- Job: one of four feet that carry a benchtop vibration isolation platform and keep its underside off the bench.
- Load: up to 760 N, when an uneven bench leaves the case standing on one diagonal. The case weighs 20 kg and carries 1,180 N, up to 35 mm off centre.
- Above it: a 10 mm base plate. On the foot's axis the plate has a pocket 20.2 mm wide and 6.2 mm deep, then a 6.6 mm hole.
- On the plate stands a corner post, tapped M6 x 11.5 deep on the same axis. No other screw joins the post to the plate.
- Other parts hang 2.5 mm below the plate and must clear the bench.
- Two outer faces of the case pass 20 mm from the axis; the foot may stand out at most 1 mm beyond them.
- Laboratory bench, wiped with alcohol.
- 800 a year.

The foot must carry 760 N, clear the parts under the plate and clamp the corner post. It is turned from aluminium 6061-T6 bar and powder coated black against wiping. The spigot, the disc's upper face and the counterbore are masked: powder can lie 0.1 mm thick, which would fill the spigot's play in its pocket and creep under the screw's clamp.

A 40 mm disc reaches out to the case faces. Its ring-shaped sole has about 1,110 mm², so the bench sees 0.7 MPa. At 3 mm thick it leaves 0.5 mm under the lowest neighbour.

An M6 cap head is 6 mm high and can't sink into a 3 mm disc. The 20 mm spigot, 6 mm long, fills the plate's pocket and gives the head its depth: the 11 mm counterbore goes 6.5 mm deep, hides the head by 0.5 mm and leaves 2.5 mm under it. The spigot stops 0.2 mm short of the pocket's end, so the disc seats on the plate. An M6 x 16 screw then reaches 9.5 mm into the post and clamps foot, plate and post together.

The part in OpenSCAD (millimetres):

```openscad
// Foot.

$fn = 96;

FOOT_D = 40;
FOOT_H = 3;
FOOT_SPIGOT_D = 20;
FOOT_SPIGOT_H = 6;
FOOT_SINK = 6.5;
BREAK = 0.4;
CLEAR = 6.6;        // M6
COUNTERBORE = 11;   // M6
eps = 0.01;

top = FOOT_H + FOOT_SPIGOT_H;

difference() {
    // foot and spigot, with their outer rims broken
    rotate_extrude()
        polygon([
            [0, 0],
            [FOOT_D / 2 - BREAK, 0],
            [FOOT_D / 2, BREAK],
            [FOOT_D / 2, FOOT_H],
            [FOOT_SPIGOT_D / 2, FOOT_H],
            [FOOT_SPIGOT_D / 2, top - BREAK],
            [FOOT_SPIGOT_D / 2 - BREAK, top],
            [0, top]
        ]);

    // screw hole, counterbored from below
    translate([0, 0, -eps])
        cylinder(d = CLEAR, h = top + 2 * eps);
    translate([0, 0, -eps])
        cylinder(d = COUNTERBORE, h = FOOT_SINK + eps);
}
```
